- Closes the open slot of a guard post below its lowest door hinge, so that chips and dirt stay out.
- The slot: 10.4 wide at the mouth, between lips 4 thick; behind them it widens to 20, and it is 16 deep in all.
- Length to cover: from the post's foot, where it stands on a steel bed, to the hinge's lower edge 143 above.
- The face should lie level with the post's face.
- It goes in after the frame has been tightened, and must come out again without damage to the post.
- No load but a passing hand or cloth. Dry workshop.
- Four per machine, 120 a year.

Nothing but the slot can hold this strip, and there should be no screws. An extruded PVC cover, cut to 143, snaps in by hand and can be prised out.

Its section is a shallow channel. The face is 10.2 wide, 0.1 clear of each lip, and is meant to lie flush with the post. Two legs 0.8 thick reach 6 mm into the slot. Behind the lip each has a barb that stands 0.35 past the mouth, so the legs bend in by that much and spring out again. Below the barb the leg tapers, which leads it into the slot.

The barbs keep the strip from coming out, but not from going in too far. The face is narrower than the mouth and the legs end 10 mm short of the slot's floor, so with these alone a hand could push the strip in by that much. Three feet therefore stand under the middle of the face, one at each end and one half-way. They are 10 mm lengths of PVC bar, 5 wide and 15 high, glued on before the strip is fitted. With the face's own 0.8 they reach 15.8 deep, so they stand on the floor and hold the face within 0.2 of level. On each side 1.8 is left for the legs to bend in. A bar along the whole length would stop the strip too, but would make it too stiff to peel out from one end. Between the feet the strip still bends, and it springs back from a passing hand.

PVC is soft enough not to mark the aluminium. Stock section and bar need only a saw and glue, which suits 120 short pieces a year.

The model, in CadQuery:

```python
"""Low hinge strip."""

import cadquery as cq

BED_TOP = 625
PROFILE, GUARD_H, HEADER_H = 50, 1270, 300
SLOT = 10.4
LIP = 4
GUARD_TOP = BED_TOP + GUARD_H
SILL_Z, TOP_Z = BED_TOP + PROFILE / 2, GUARD_TOP - PROFILE / 2
LINTEL_Z = TOP_Z - PROFILE - HEADER_H
DOOR_GAP = 2
DOOR_TOP = LINTEL_Z - PROFILE / 2 - DOOR_GAP
SIDE_DOOR_LOW = SILL_Z + PROFILE / 2 + DOOR_GAP
DOOR_MID = (DOOR_TOP + SIDE_DOOR_LOW) / 2
HINGE_H = 64
HINGE_PITCH = 285
SIDE_HINGES = (DOOR_MID - HINGE_PITCH, DOOR_MID, DOOR_MID + HINGE_PITCH)
STRIP_FOOT = (5, 15, 10)  # width, height, length


def mirrored(half):
    return [*half, *[(-x, y) for x, y in reversed(half)]]


def slot_strip_section():
    """Its face on y = 0; the barbs on its legs catch behind the lips of the slot."""
    side, leg, barb = SLOT / 2 - 0.1, 0.8, 0.45
    return mirrored([(side, 0), (side, -LIP), (side + barb, -LIP), (side + barb, -LIP - 0.4), (side - 0.3, -LIP - 2), (side - leg, -LIP - 2), (side - leg, -leg)])


def strip_feet(length):
    """Glued under the face, they stand on the slot's floor, so that the strip can't be pushed in. They are short, so that it still bends."""
    (w, h, along), face = STRIP_FOOT, 0.8
    end = (length - along) / 2
    return cq.Workplane("XY").pushPoints([(0, -face - h / 2, z) for z in (-end, 0, end)]).box(w, h, along)


POST_STRIPS = (SIDE_HINGES[0] - HINGE_H / 2 - BED_TOP, HINGE_PITCH - HINGE_H, GUARD_TOP - SIDE_HINGES[2] - HINGE_H / 2)
length = POST_STRIPS[0]

result = (
    cq.Workplane("XY")
    .polyline(slot_strip_section())
    .close()
    .extrude(length / 2, both=True)
    .union(strip_feet(length))
)
```
